- The top and front cover of a dispensing robot's base, with operator controls on its front.
- Datum: the middle of the base's lower front edge. The base is 536 wide, 529 deep, and stands between two columns 536 apart.
- Side plates: tops 108 mm up; M4 threads at x ±263, y 65 and 505.
- Socket strip below the front: top at 28 mm.
- Moving table: rail blocks within x ±54 and stops from y 55 to 507 stand up through the deck. The saddle above them is 146 wide, its underside at 112 mm.
- The deck goes on from the front, with table and bridge in place.
- Controls, at x -199, -126, 32 and 196: holes of 40, 30.5, 12.3 and 22.5 mm.
- A cover post (M4 at x ±40, y 46) and a screen case (M4 at x 138 and 234, y 464; cable between them) stand on it.
- An M6 earth stud is welded to its underside at x 100, y 480.
- 60 a year.

Only 4 mm lie between the side plates and the passing saddle. A 2 mm sheet takes half and leaves 2 mm of air.

The slot is 112 mm wide, 2 mm clear of the rail blocks on each side, and starts at y 53, ahead of the stops. It is open at the rear. A closed slot could not pass the table, while this one slides on from the front under the bridge.

The front is bent twice: a slope from 110 down to 67 mm turns the controls towards the operator, and an apron ends 1 mm above the socket strip. These folds also stiffen the narrow bridge of sheet that joins the two halves.

The width is 535.4 mm, 0.3 clear of each column. Clinch nuts for post and screen case give full M4 threads in thin sheet. It is DC01, laser-cut, folded and powder coated, with an earth stud's place masked.

The post's two nut holes end 2.5 mm from the upper bend, where this sheet needs about 6 mm. Laser-cut to size, they would be pulled oval in folding and the nuts would hold badly. So they are laser-cut as 3 mm pilots and drilled to 5.4 mm after folding, which also takes away any pull on the pilots. The model has them as pilots, and shows the earth stud in its place.

The model, in FreeCAD:

```python
"""Deck. Its slot is open at the rear."""

import math
import FreeCAD as App
import Part
from FreeCAD import Vector

CLINCH = {3: 4.2, 4: 5.4, 6: 8.7}  # holes for self-clinching nuts


def grid(a, b, u=0, v=0):
    """Two or four points, a by b apart, about (u, v)."""
    return [(u + i, v + j) for i in sorted({-a / 2, a / 2}) for j in sorted({-b / 2, b / 2})]


def row(pitch, count, u=0, v=0):
    return [(u + pitch * (k - (count - 1) / 2), v) for k in range(count)]


BUTTON_HOLE = 22.5
GAUGE_HOLE = 40
KNOB_HOLE = 30.5
TOGGLE_HOLE = 12.3
WIRE_HOLE = 25
BASE_W, BASE_L, BASE_H, SHEET, SIDE_T = 536, 529, 110, 2, 10
STRIP_H, BROW_H, BROW_BACK = 28, 67, 39
BROW = App.Placement(
    Vector(0, BROW_BACK / 2, (BROW_H + BASE_H) / 2),
    App.Rotation(Vector(1, 0, 0), math.degrees(math.atan2(BASE_H - BROW_H, BROW_BACK))),
)
BROW_GAUGE, BROW_KNOB, BROW_START, BROW_STOP = (-199, 0), (-126, 0), (32, -2), (196, 0)
SIDE_X = (BASE_W - SIDE_T) / 2
DECK_HOLES = grid(2 * SIDE_X, 440, 0, 285)
BOX_AT = (186, 419)
BOX_HOLES = grid(96, 0, 0, 45)
Y_COVER, Y_COVER_Y, COVER_POST, DECK_SLOT = (116, 484, 12), 283, (108, 10, 22.5), (112, 53)  # the slot's width, and where it starts
COVER_POST_SPAN, COVER_POST_HOLES = Y_COVER[1] - COVER_POST[1], row(80, 2)
PILOT = 3  # for nut holes too near a bend to be cut to size
EARTH_AT = (100, 480)


def top(x=0, y=0):
    """A frame on the deck's upper face."""
    return App.Placement(Vector(x, y, BASE_H), App.Rotation())


def drill(frame, points, d, depth):
    """Cylinders that go down from the frame's XY plane."""
    return [
        Part.makeCylinder(d / 2, depth, Vector(x, y, -depth)).transformed(frame.toMatrix())
        for x, y in points
    ]


def rounded(*corners):
    """A face whose outline runs through (point, radius) corners; radius 0 is sharp."""
    bends = []
    for k, (p, r) in enumerate(corners):
        if r:
            u = (corners[k - 1][0] - p).normalize()
            v = (corners[(k + 1) % len(corners)][0] - p).normalize()
            half = u.getAngle(v) / 2
            start = p + u * (r / math.tan(half))
            end = p + v * (r / math.tan(half))
            middle = p + (u + v).normalize() * (r / math.sin(half) - r)
            bends.append((start, middle, end))
        else:
            bends.append((p,))
    edges = []
    for bend, following in zip(bends, bends[1:] + bends[:1]):
        if len(bend) == 3:
            edges.append(Part.Arc(*bend).toShape())
        edges.append(Part.LineSegment(bend[-1], following[0]).toShape())
    return Part.Face(Part.Wire(edges))


def folded(t, *line):
    """The section of a sheet that lies to the left of the (y, z) line; inside radii equal its thickness."""
    points = [Vector(0, y, z) for y, z in line]
    normals = [Vector(1, 0, 0).cross((b - a).normalize()) for a, b in zip(points, points[1:])]
    near, far = [], []
    for p, m, n in zip(points, normals[:1] + normals, normals + normals[-1:]):
        q, turn = p + (m + n) * (t / (1 + m.dot(n))), m.cross(n).x
        near.append((p, (2 * t if turn > 0 else t) if turn else 0))
        far.append((q, (t if turn > 0 else 2 * t) if turn else 0))
    return rounded(*near, *far[::-1])


half_width = BASE_W / 2 - 0.3
section = folded(SHEET, (BASE_L, BASE_H), (BROW_BACK, BASE_H), (0, BROW_H), (0, STRIP_H + 1))
deck = section.translated(Vector(-half_width, 0, 0)).extrude(Vector(2 * half_width, 0, 0))

slot_x, slot_y = DECK_SLOT[0] / 2, DECK_SLOT[1]
slot = rounded(
    (Vector(-slot_x, slot_y, BASE_H), 3),
    (Vector(slot_x, slot_y, BASE_H), 3),
    (Vector(slot_x, BASE_L + 10, BASE_H), 0),
    (Vector(-slot_x, BASE_L + 10, BASE_H), 0),
).extrude(Vector(0, 0, -SHEET))

cuts = [slot]
cuts += drill(top(), DECK_HOLES, 4.8, SHEET)
cuts += drill(top(0, Y_COVER_Y - COVER_POST_SPAN / 2), COVER_POST_HOLES, PILOT, SHEET)  # drilled to CLINCH[4], 5.4, after folding
cuts += drill(top(*BOX_AT), BOX_HOLES, CLINCH[4], SHEET)
cuts += drill(top(*BOX_AT), [(0, BOX_HOLES[0][1])], WIRE_HOLE, SHEET)
for spot, d in ((BROW_GAUGE, GAUGE_HOLE), (BROW_KNOB, KNOB_HOLE), (BROW_START, TOGGLE_HOLE), (BROW_STOP, BUTTON_HOLE)):
    cuts += drill(BROW, [spot], d, SHEET)
deck = deck.cut(cuts)

# weld stud M6 x 12 and its flange
stud = [
    Part.makeCylinder(d / 2, h, Vector(*EARTH_AT, BASE_H - SHEET), Vector(0, 0, -1))
    for d, h in ((13, 1), (6, 12))
]
deck = deck.multiFuse(stud).removeSplitter()

result = deck
Part.show(result)
```
